Please design the right-hand long member of a welded robot-track section; we need 80 a year. Datum: mid-length, rail centreline, top face.

- End flanges are welded on at ±1975.
- A rail pad lies on top. Its M12 holes are tapped after welding, from −1937.5 to +1947.5 every 105, and the tap runs on into your part.
- Outer side: M6 cover screws 32 below the top, from −1845 to +1845 every 615.
- Inner side: M8 bracket screws 66 below the top, at ±1725 and ±1785. Seats centred at ±1932 have M10 holes 34 and 68 below the top, and their tap needs run-out.

Feet support it every 850, from −1700 to +1700. Their gussets are welded to its outer side, and their bolts stand 145 outboard of the rail centreline. Cross members near the feet tie its inner side to the other long member. The carriage presses on it with up to 47 kN between two feet, and can also lift it. Keep within 170 wide and 225 deep. Nobody can hold nuts behind the screws after welding. Dusty indoor cell.

The load is moderate, but the beam must resist twist as well as bending, and every screw has to hold without a nut behind it. A closed section does both. I take a 150 × 200 hot-finished hollow section in S235, 12 thick, sawn to 3950.

Between feet the moment is about 47,000 × 850 / 8 = 5.0 kN m. With a section modulus near 394,000 mm³ that gives 13 MPa. The wall is for local loads at the feet, and it also gives the M6 and M8 screws full threads.

The threaded holes are drilled and tapped after welding, so that heat can't shift them. The 38 top holes continue those of the pad. Where the side seats will lie I drill 13.5 clearance holes before welding, which let the M10 tap run through and vent the tube. The top row starts 37.5 from one end and stops 27.5 from the other, so this beam is handed.

The part in FreeCAD (millimetres):

```python
"""Right beam. The origin is at mid-length in the middle of the section, 100 below the top face; +X is the outer side."""

import FreeCAD as App
import Part
from FreeCAD import Vector

PLATE_T = 25.4
CLEAR = {5: 5.5, 6: 6.6, 8: 9, 10: 11, 12: 13.5, 16: 18, 20: 22, 24: 26}
SKIM = 0.4
SECTION = 4000
BEAM_W = 150
BEAM_H = 200
BEAM_TOP = 300
BEAM_WALL, BEAM_R = 12, 24  # hot-finished; 64 MPa at a gusset's weld toe with the rated load at full side reach
BEAM_Z = BEAM_TOP - BEAM_H / 2
FLANGE_T = PLATE_T - SKIM
BEAM_L = SECTION - 2 * FLANGE_T
SIDE_SEAT_Y = 68
SIDE_SEAT_Z = 249
SIDE_SEAT_HOLES = [(-17, 0), (17, 0)]
COVER_SCREW_END, COVER_SCREW_PITCH, COVER_SCREW_Z = 155, 615, 268
COVER_SCREW_YS = list(range(COVER_SCREW_END, SECTION, COVER_SCREW_PITCH))
RAIL_PITCH = 105
LONG_RAIL, SHORT_RAIL = 30, 23  # holes in a length
RAIL_HOLES = LONG_RAIL + 2 * SHORT_RAIL
RAIL_START = SECTION - RAIL_HOLES * RAIL_PITCH / 2
RAIL_YS = [RAIL_START + (k + 0.5) * RAIL_PITCH for k in range(RAIL_HOLES)]
PAD_HOLES = [(0, y - SECTION / 2) for y in RAIL_YS if y < SECTION]
SWITCH_Y = 245
SWITCH_Z = 296
SWITCH_MOUNTS = [(-30, -62), (30, -62)]


def both(points):
    return [(s * x, y) for s in (-1, 1) for x, y in points]


def holes(shape, points, direction, d, depth):
    return shape.cut([Part.makeCylinder(d / 2, depth, Vector(*p), direction) for p in points])


def rounded_bar(w, h, r, length):
    bar = Part.makeBox(w, length, h, Vector(-w / 2, -length / 2, -h / 2))
    return bar.makeFillet(r, [e for e in bar.Edges if abs(e.CenterOfMass.y) < 0.01])


def box_tube(w, h, wall, r, length):
    return rounded_bar(w, h, r, length).cut(rounded_bar(w - 2 * wall, h - 2 * wall, r - wall, length))


BEAM_COVER_HOLES = [(y - SECTION / 2, COVER_SCREW_Z - BEAM_Z) for y in COVER_SCREW_YS]
BEAM_SWITCH_HOLES = both([(SECTION / 2 - SWITCH_Y + y, SWITCH_Z + z - BEAM_Z) for y, z in SWITCH_MOUNTS])
BEAM_SEAT_HOLES = both([(SECTION / 2 - SIDE_SEAT_Y, SIDE_SEAT_Z + z - BEAM_Z) for z, _ in SIDE_SEAT_HOLES])
hand = 1

INWARD, DOWN = Vector(-1, 0, 0), Vector(0, 0, -1)
outer_x = BEAM_W / 2
inner_x = BEAM_WALL - BEAM_W / 2

beam = box_tube(BEAM_W, BEAM_H, BEAM_WALL, BEAM_R, BEAM_L)
beam = holes(beam, [(outer_x, y, z) for y, z in BEAM_COVER_HOLES], INWARD, 6, BEAM_WALL)
beam = holes(beam, [(inner_x, y, z) for y, z in BEAM_SWITCH_HOLES], INWARD, 8, BEAM_WALL)  # for switch brackets and earth leads
beam = holes(beam, [(inner_x, y, z) for y, z in BEAM_SEAT_HOLES], INWARD, CLEAR[12], BEAM_WALL)  # vents, and room for the side seats' tap
beam = holes(beam, [(x, hand * y, BEAM_H / 2) for x, y in PAD_HOLES], DOWN, 12, BEAM_WALL)  # tapped in line with the rail pad

result = beam
Part.show(result)
```
